Two of these, back to back, make the running surface of a 144 mm ground wheel inside a mower's rubber track. Each is welded to a hub on a 54 mm seat, against a shoulder 31 mm from the wheel's mid-plane, and the frame begins 70 mm from that plane. The track's guide teeth pass between the pair: they reach 28 mm from the mid-plane at the running surface and 25 mm at their tips, at a radius of 52 mm. Each carries 1.6 kN on a bump, in mud; 4,800 are needed a year, and there is no money for a press die.

A round shell with a rim can be spun from a flat blank over one cheap former, which suits 4,800 a year without a die. DC01 takes the forming, and at 2.5 mm it is thick enough to weld to the hub.

The web is flat from the 54.2 mm bore out to a radius of about 54 mm. It then leans outward at 29 degrees to the rim. A flat web all the way would leave the guide teeth about 4 mm just inside the rim; the cone gives them about 11.

The rim runs out to 63 mm from the mid-plane, 7 mm short of the frame. That leaves a straight band 18 mm wide for the track to roll on. The inside corners have radii of 6 and 5 mm, which the roller can follow.

The part in build123d (millimetres):

```python
"""Wheel dish. z = 0 is the web's face on the hub's shoulder, 31 mm from the wheel's mid-plane; z runs away from that plane."""

import math
from build123d import *

WHEEL_R = 72
WHEEL_W, DISH_T, DISH_GAP = 126, 2.5, 62
WHEEL_HUB_D = 54


def tan(degrees):
    return math.tan(math.radians(degrees))


def outline(points):
    """A closed sketch through (u, v), or (u, v, corner radius)."""
    with BuildSketch() as sketch:
        Polygon(*[p[:2] for p in points], align=None)
        for u, v, radius in [p for p in points if len(p) == 3]:
            fillet(sketch.vertices().sort_by_distance((u, v, 0))[0], radius)
    return sketch.face()


def turned(profile, plane=Plane.XY, mode=Mode.ADD):
    """Revolves (radius, height) about the plane's normal."""
    revolve(plane * (Plane.XZ * outline(profile)), Axis(plane.origin, plane.z_dir), mode=mode)


DISH_INSIDE = [(WHEEL_HUB_D / 2 + 0.1, DISH_T), (54, DISH_T, 6), (WHEEL_R - DISH_T, 11, 5), (WHEEL_R - DISH_T, (WHEEL_W - DISH_GAP) / 2)]

bore, knee, heel, rim = DISH_INSIDE
lean = math.degrees(math.atan2(heel[1] - knee[1], heel[0] - knee[0]))
outside = [(WHEEL_R, rim[1]), (WHEEL_R, heel[1] - DISH_T * tan(45 - lean / 2), heel[2] + DISH_T), (knee[0] + DISH_T * tan(lean / 2), 0, knee[2] + DISH_T), (bore[0], 0)]
with BuildPart() as dish:
    turned(DISH_INSIDE + outside)

result = dish.part
```
